A walking robot needs six feet a year. Each closes the end of a leg and stands on a hard, dry indoor floor.

Set the datum at the centre of the leg's end face, z pointing away from the leg. That face is 90 mm across with a 60 mm opening. It takes 3 mm countersunk thread-forming screws, 12 mm long, on a 72 mm circle at 57°, 180° and 303° from +x, and they must enter it by at least 7 mm. The gait is worked out for a floor contact at z = 74.

One foot can carry 37 N while it leans up to 25° from upright, in any direction. It rolls over its edge as the leg pushes. The motor of the leg's last joint sits inside this end, with its bracket 3 mm behind the face, and warms its mount to some 50 °C in one charge.

Since the foot leans and rolls in any direction, its working part is round: a peg 33 mm across that ends at z = 74. A 10 mm radius at the tip gives it an edge to roll on and leaves a flat 13 mm wide for standing upright.

At 25° the load across the peg is 37 × sin 25° = 16 N, which bends its root with at most 1.1 N m. On a solid 33 mm section that is 0.3 MPa, so a print with partial infill is enough. A 10 mm fillet spreads the load into the disc and still clears the screw heads.

The disc covers the leg's 90 mm face and is 5 mm thick. With heads sunk 0.5 mm, the screws enter the leg by 7.5 mm, and their cones centre the foot.

The foot may stay cooler than the motor's mount, but PLA creeps under screws at 50 °C, so it is made of PETG, which bears 70 °C. It is printed on its disc, peg up, and needs no supports.

CAD program (build123d, mm):

```python
"""Foot."""

import math
from build123d import *

TUBE_D = 90
PLATE_CIRCLE = 72
PLATE_ANGLES = (57, 180, 303)  # two stand 3 degrees off the thirds, so that a plate goes on one way only
HEAD_SUNK = 0.5
DISC_T, PEG_D, FOOT_L, ROOT_R, TIP_R = 5, 33, 74, 10, 10
M3_CLEAR = 3.4
CSK_D = 6.2
TUBE_R = TUBE_D / 2
PLATE_HOLES = [(PLATE_CIRCLE / 2 * math.cos(math.radians(a)), PLATE_CIRCLE / 2 * math.sin(math.radians(a))) for a in PLATE_ANGLES]
UP = (Align.CENTER, Align.CENTER, Align.MIN)

with BuildPart() as foot:
    with BuildSketch(Plane.XZ) as half:
        Polygon((0, 0), (TUBE_R, 0), (TUBE_R, DISC_T), (PEG_D / 2, DISC_T), (PEG_D / 2, FOOT_L), (0, FOOT_L), align=None)
        fillet(half.vertices().group_by(Axis.X)[1].sort_by(Axis.Y)[0], ROOT_R)
        fillet(half.vertices().group_by(Axis.Y)[-1].sort_by(Axis.X)[-1], TIP_R)
    revolve(axis=Axis.Z)
    with Locations(*[(x, y, DISC_T - HEAD_SUNK) for x, y in PLATE_HOLES]):
        CounterSinkHole(M3_CLEAR / 2, CSK_D / 2, DISC_T, 90)
        Cylinder(CSK_D / 2, HEAD_SUNK, align=UP, mode=Mode.SUBTRACT)

result = foot.part
```
